Upper shell of a bait boat, 150 a year. Datum: x from centreline (starboard +), y forward from transom, z up from the lower shell's joint face. In mm:
- Joint lip: 275 wide, y −4.5 to 608.5, pointed bow.
- Room for a bait tub, open to the stern: tub's rim 171 wide, to y 200, above the deck from z 67 up; below the rim 155 wide, to y 179; underside z 13.5. Pivots in 13 mm bushes, y 24, z 18.5.
- Battery lid, M4: (0, 236), (±77, 240), (±81, 314), (±70, 389), (±29, 460), z 65.
- Servo cover under the tub: eight M4 on 140 x 117 around y 109.5.
- Handle: M5, (±55, 216), through a 124 x 28 x 3 aluminium plate glued under the deck.
- M12 switch (82, 209.5); M8 socket (−73, 210); 6.35 aerial (−92, 210).
- Light strips, 4 wide, x ±102.5, leads y 180; lamp leads (±3.5, 501).
- Beside the tub: 10 driver hole, starboard, y 25, z 38; 8 vent, ahead, z 38.
- Sheds rain; carries 150 N at the handle.

One seamless skin with a deep recess, at 150 a year, suits vacuum forming. I use 3 mm HIPS, which the draw thins to about 2 mm.

Every wall leans so that the shell leaves its male tool: 5° at the sides of the tub's well, 10° at its front, 20° round the battery coaming. Edges are rounded, so the sheet doesn't tear or thin out there.

The well's floor lies at z 3.5, which leaves 10 mm under the tub for the servo cover. The coaming stands 7.5 mm above the flat deck, so rain runs off before it reaches the lid's seal. The openings, 148 x 220 and 126 x 103 mm, leave a 14 to 17 mm border for seals and screws.

At the edge a skirt reaches 5 mm below the joint face. It hides the lower shell's lip and centres the deck to about 1 mm while the glue sets. The light strips lie in grooves 2 mm deep. All holes are drilled after forming.

The model, in CadQuery:

```python
"""Deck. x and y as in the brief; z = 152 is the joint face."""

import math
import cadquery as cq

WALL = 2
SKIRT_WALL = 1.9
BOND = 0.1
SEAM = 152
ENTRY = 38  # half angle of the bow in plan
DECK_SIDES = [(140, 137, -4.5, 611, 18, 23), (180, 127, 8.5, 587, 16, 21), (220, 117, 21.5, 550, 14, 19)]
FLANGE = (142, -9, 613, 27, 31)  # half beam, stern y, bow y, corner radius, nose radius
SKIRT = 5
SKIRT_R = 4.5
STATIONS = range(-10, 611, 31)
DECK_TOP, DECK_FLAT, DECK_FALL, SHOULDER_R = 209.5, 106, 0.5, 6
WELL_FLOOR, WELL_HALF, WELL_FRONT, WELL_DRAFT, WELL_RAKE = 155.5, 81, 179, 5, 10
STRIP_X = 102.5
STRIP_FOOT = 170
STRIP_END = 186
GROOVE_DEPTH, GROOVE_FLOOR, GROOVE_KNEE, GROOVE_TOE = 2, 5, 9, 0.3
STRIP_LEAD_Y = STRIP_END - 6
COAMING = (91, 226, 480, 24, 56)  # as FLANGE
COAMING_TOP, COAMING_DRAFT = 217, 20
HATCH_RIM = 17
HATCH_SCREWS = [(0, 236)] + [(side * x, y) for x, y in ((77, 240), (81, 314), (70, 389), (29, 460)) for side in (-1, 1)]
COVER_Y, COVER_SIZE, COVER_RIM, COVER_CORNER = 109.5, (154, 131), 14, 9  # service cover in the floor of the well
COVER_SCREWS = [(i * (COVER_SIZE[0] - COVER_RIM) / 2, COVER_Y + j * (COVER_SIZE[1] - COVER_RIM) / 2) for i in (-1, 0, 1) for j in (-1, 0, 1) if i or j]
HANDLE_Y = 216
HANDLE_SPAN = 110
SWITCH_AT, SOCKET_AT, AERIAL_AT = (82, 209.5), (-73, 210), (-92, 210)
SWITCH_HOLE, SOCKET_HOLE, AERIAL_HOLE, LEAD_HOLE = 12.2, 8.2, 6.5, 4
LAMP_LEAD_X = 3.5
LAMP_LEAD_Y = 501
VENT_Z = 190
VENT_HOLE = 8
TUB_DEPTH = 55
TUB_AFT = (0, 51)
HINGE_Y, HINGE_Z, TIP = 24, 170.5, 85
AFT_SLOPE = math.degrees(math.atan2(TUB_DEPTH, TUB_AFT[1]))
SQUARE_ANGLE = 50
HINGE_BUSH_D = 13
ACCESS_HOLE = 10  # in the well's wall, in line with a screw of the tub's drive when the tub is tipped
CRANK = 20
PIN_ANGLE = TIP - AFT_SLOPE
LEVER_ANGLE = PIN_ANGLE + SQUARE_ANGLE
CLEAR = {2.2: 2.4, 3: 3.4, 4: 4.5, 5: 5.5}


def ramp(y, start, end, power):
    return max(0, (y - start) / (end - start)) ** power


def lean(degrees):
    return math.tan(math.radians(degrees))


def polar(radius, degrees):
    return radius * math.cos(math.radians(degrees)), radius * math.sin(math.radians(degrees))


def shifted(origin, points):
    return [(origin[0] + x, origin[1] + y) for x, y in points]


def plan(z, half, stern, bow, corner, nose, inset=0):
    """A boat-shaped outline: square stern, straight sides, two long arcs and a round nose."""
    half, stern, bow, corner, nose = half - inset, stern + inset, bow - inset, corner - inset, nose - inset
    cos, sin = polar(1, ENTRY)
    sweep_r = (half - nose * cos) / (1 - cos)
    waist = bow - nose - (sweep_r - nose) * sin
    x, y = nose * cos, bow - nose + nose * sin
    mid_x, mid_y = shifted((half - sweep_r, waist), [polar(sweep_r, ENTRY / 2)])[0]
    bit = corner * (1 - math.sqrt(0.5))
    return (
        cq.Workplane("XY", origin=(0, 0, z))
        .moveTo(-half, waist)
        .lineTo(-half, stern + corner)
        .threePointArc((-half + bit, stern + bit), (-half + corner, stern))
        .lineTo(half - corner, stern)
        .threePointArc((half - bit, stern + bit), (half, stern + corner))
        .lineTo(half, waist)
        .threePointArc((mid_x, mid_y), (x, y))
        .threePointArc((0, bow), (-x, y))
        .threePointArc((-mid_x, mid_y), (-half, waist))
        .close()
    )


def waterlines(rows, inset):
    """The outlines of the rows, moved in by inset square to the sloping wall."""
    outlines = []
    for k, (z, half, stern, bow, corner, nose) in enumerate(rows):
        below, above = rows[max(k - 1, 0)], rows[min(k + 1, len(rows) - 1)]
        side, aft, fore = (inset * math.hypot(1, (above[i] - below[i]) / (above[0] - below[0])) for i in (1, 2, 3))
        outlines.append(plan(z, half - side, stern + aft, bow - fore, corner - inset, nose - inset))
    return outlines


def lofted(outlines):
    return cq.Workplane(obj=cq.Solid.makeLoft([outline.val() for outline in outlines]))


def moved_in(corners, inset):
    """A polyline moved to its left."""
    points = [cq.Vector(p) for p in corners]
    normals = [cq.Vector(0, 0, 1).cross((b - a).normalized()) for a, b in zip(points, points[1:])]
    return [p + (m + n) * (inset / (1 + m.dot(n))) for p, m, n in zip(points, normals[:1] + normals, normals + normals[-1:])]


def toward(a, b, distance):
    return a + (b - a).normalized() * min(distance, (b - a).Length / 2)


def rounded(before, corner, after, radius):
    """The two ends of the arc that rounds a corner."""
    back, on = (before - corner).normalized(), (after - corner).normalized()
    run = radius / math.tan(back.getAngle(on) / 2)
    return [(corner + way * run).toTuple()[:2] for way in (back, on)]


def station(y, half_line, closed_at):
    """A section across the boat: a fair curve along the half line and its mirror, closed by a level line."""
    poles = [cq.Vector(-p.x, p.y, 0) for p in half_line[:0:-1]] + half_line
    # where the uniform cubic B-spline of these poles passes its knots
    knots = [(a + b * 4 + c) * (1 / 6) for a, b, c in zip(poles[1:-1], poles[2:-1], poles[3:-1])]
    knots[0] = (poles[1] * 3 + poles[2] * 7 + poles[3] * 2) * (1 / 12)
    knots[-1] = (poles[-2] * 3 + poles[-3] * 7 + poles[-4] * 2) * (1 / 12)
    points = [poles[0]] + knots + [poles[-1]]
    return (
        cq.Workplane("XZ", origin=(0, y, 0))
        .spline(
            points,
            tangents=[(poles[1] - poles[0]) * 3, (poles[-1] - poles[-2]) * 3],
            parameters=[float(k) for k in range(len(points))],
            scale=False,
        )
        .lineTo(poles[-1].x, closed_at)
        .lineTo(poles[0].x, closed_at)
        .close()
    )


def deck_height(y):
    return DECK_TOP - 44 * ramp(y, 290, 610, 2)


def on_foredeck(x, y):
    """A place on the foredeck, z square to it."""
    return cq.Location((x, y, deck_height(y)), (1, 0, 0), math.degrees(math.atan(deck_height(y + 0.5) - deck_height(y - 0.5))))


def crown_station(y, inset):
    """Flat top and falling shoulders; the flat narrows toward the bow."""
    top, flat = deck_height(y), DECK_FLAT - 96 * ramp(y, 200, 610, 1.9)
    a, b, c = moved_in([(0, top), (flat, top), (150, top - (150 - flat) * DECK_FALL)], -inset * math.hypot(1, deck_height(y + 1) - top))
    return station(y, [a, toward(b, a, 24), toward(b, a, 12) * 0.9 + b * 0.1, b, toward(b, c, 12), (b + c * 2) * (1 / 3), c], 60)


def well_side(z, inset):
    return WELL_HALF + (z - WELL_FLOOR) * lean(WELL_DRAFT) + inset * math.hypot(1, lean(WELL_DRAFT))


def well_form(inset):
    """The recess that the bait tub lies in, open to the stern."""
    outlines = []
    for z in (WELL_FLOOR - inset, DECK_TOP + 20):
        front = WELL_FRONT + (z - WELL_FLOOR) * lean(WELL_RAKE) + inset * math.hypot(1, lean(WELL_RAKE))
        outlines.append(cq.Workplane("XY", origin=(0, front - 130, z)).rect(2 * well_side(z, inset), 260))
    return lofted(outlines).edges("not >Z").fillet(3 + inset)


def groove_line(depth, run_out=False):
    """Side view (y, z) of a light groove at that depth: up the aft wall and along the shoulder."""
    (z0, _, y0, *_), (z1, _, y1, *_) = DECK_SIDES[0], DECK_SIDES[-1]
    foot, knee = ((y0 + (y1 - y0) * (z - z0) / (z1 - z0), z) for z in (STRIP_FOOT, DECK_TOP))
    line = [foot, knee, (STRIP_END, DECK_TOP)]
    if run_out:
        line = [toward(cq.Vector(foot), cq.Vector(knee), -12), knee] + shifted(line[-1], [(4, 0), (20, 10)])
    return moved_in(line, -depth)


def groove_form(inset):
    a, b, c, d = groove_line(GROOVE_DEPTH + inset, run_out=True)
    half = GROOVE_FLOOR / 2 + inset * lean(22.5)
    foot, knee, _ = (cq.Vector(0, p.x, p.y) for p in groove_line(GROOVE_DEPTH))
    up = (knee - foot).normalized()
    toe = cq.Plane(foot - up * GROOVE_TOE, (1, 0, 0), up + cq.Vector(1, 0, 0).cross(up))  # the groove ends square, just under the strip
    knee_arc, end_arc = rounded(a, b, c, GROOVE_KNEE - inset), rounded(b, c, d, 7 + inset)
    path = (
        cq.Workplane("YZ")
        .moveTo(a.x, a.y)
        .lineTo(*knee_arc[0])
        .tangentArcPoint(knee_arc[1], relative=False)
        .lineTo(*end_arc[0])
        .tangentArcPoint(end_arc[1], relative=False)
        .lineTo(d.x, d.y)
        .wire()
    )
    return (
        cq.Workplane(cq.Plane((0, a.x, a.y), (1, 0, 0), up))
        .polyline([(half, 0), (-half, 0), (-half - 5, -5), (half + 5, -5)])
        .close()
        .sweep(path)
        .cut(cq.Workplane(toe).workplane(offset=-inset - 20).box(40, 40, 20, centered=(True, True, False)))
    )


def raised(z, sizes, inset, height, draft, edge_r):
    """A drafted boss that hangs from its top outline, with the top edge rounded."""
    outlines = [plan(z, *sizes, inset), plan(z - height, *sizes, inset - height * lean(draft))]
    return lofted(outlines).faces(">Z").edges().fillet(edge_r)


def deck_form(inset):
    """The deck as a solid: its outside at inset 0, its room at WALL."""
    coaming = raised(COAMING_TOP - inset, COAMING, inset * lean(45 - COAMING_DRAFT / 2), 45, COAMING_DRAFT, 4 - inset)
    flange = raised(SEAM + WALL - inset, FLANGE, inset * SKIRT_WALL / WALL, 22, 3, SKIRT_R - inset)
    groove = groove_form(inset)
    form = (
        lofted(waterlines(DECK_SIDES, inset))
        .clean()
        .intersect(lofted([crown_station(y, inset) for y in STATIONS]))
        .faces(">Z")
        .edges()
        .fillet(SHOULDER_R - inset)
        .cut(well_form(inset))
    )
    # the rim of the well: along the deck, and down and across the aft wall
    form = (
        form.edges(cq.selectors.BoxSelector((-92, -10, 150), (92, 200, 215), boundingbox=True))
        .filter(lambda e: e.BoundingBox().zmin > 200 or e.BoundingBox().ymax < 30)
        .fillet(5 - inset)
    )
    for x in (-STRIP_X, STRIP_X):
        form = form.cut(groove.translate((x, 0, 0)))
    return form.union(coaming).union(flange)


def deck_holes():
    """Holes square to the deck: diameter, and their places on its outside."""
    return [(CLEAR[4], [cq.Location((x, y, COAMING_TOP)) for x, y in HATCH_SCREWS] + [cq.Location((x, y, WELL_FLOOR)) for x, y in COVER_SCREWS]),
            (CLEAR[5], [cq.Location((side * HANDLE_SPAN / 2, HANDLE_Y, DECK_TOP)) for side in (-1, 1)]),
            (SWITCH_HOLE, [cq.Location((*SWITCH_AT, DECK_TOP))]), (SOCKET_HOLE, [cq.Location((*SOCKET_AT, DECK_TOP))]), (AERIAL_HOLE, [cq.Location((*AERIAL_AT, DECK_TOP))]),
            (LEAD_HOLE, lead_throughs()), (ACCESS_HOLE, [access_port()]), (VENT_HOLE, [vent_port()])]


def access_port():
    """On the starboard wall of the well, z into the well."""
    y, z = shifted((HINGE_Y, HINGE_Z), [polar(CRANK, LEVER_ANGLE)])[0]
    return cq.Location((well_side(z, 0), y, z), (0, 1, 0), WELL_DRAFT - 90)


def vent_port():
    """On the front wall of the well, z into the well."""
    return cq.Location((0, WELL_FRONT + (VENT_Z - WELL_FLOOR) * lean(WELL_RAKE), VENT_Z), (1, 0, 0), 90 - WELL_RAKE)


def lead_throughs():
    return [cq.Location((side * STRIP_X, STRIP_LEAD_Y, DECK_TOP - GROOVE_DEPTH)) for side in (1, -1)] + [on_foredeck(side * LAMP_LEAD_X, LAMP_LEAD_Y) for side in (1, -1)]


def cover_opening():
    return (
        cq.Workplane("XY", origin=(0, COVER_Y, WELL_FLOOR - 4))
        .rect(COVER_SIZE[0] - 2 * COVER_RIM, COVER_SIZE[1] - 2 * COVER_RIM)
        .extrude(8)
        .edges("|Z")
        .fillet(max(COVER_CORNER - COVER_RIM, 5))
    )


outside, room = deck_form(0), deck_form(WALL)
below_skirt = cq.Workplane("XY", origin=(0, 300, SEAM - SKIRT - 50)).box(400, 800, 50, centered=(True, True, False))
deck = (
    outside.cut(below_skirt)
    .cut(room)
    .cut(plan(COAMING_TOP - 4, *COAMING, HATCH_RIM).extrude(8))
    .cut(cover_opening())
)
for d, places in deck_holes():
    deck = deck.cut(cq.Workplane("XY").pushPoints(places).cylinder(8, d / 2))
for side in (-1, 1):
    deck = deck.cut(
        cq.Workplane("YZ", origin=(side * well_side(HINGE_Z, 1) - 4, 0, 0))
        .moveTo(HINGE_Y, HINGE_Z)
        .circle(HINGE_BUSH_D / 2 + BOND)
        .extrude(8)
    )

result = deck
```
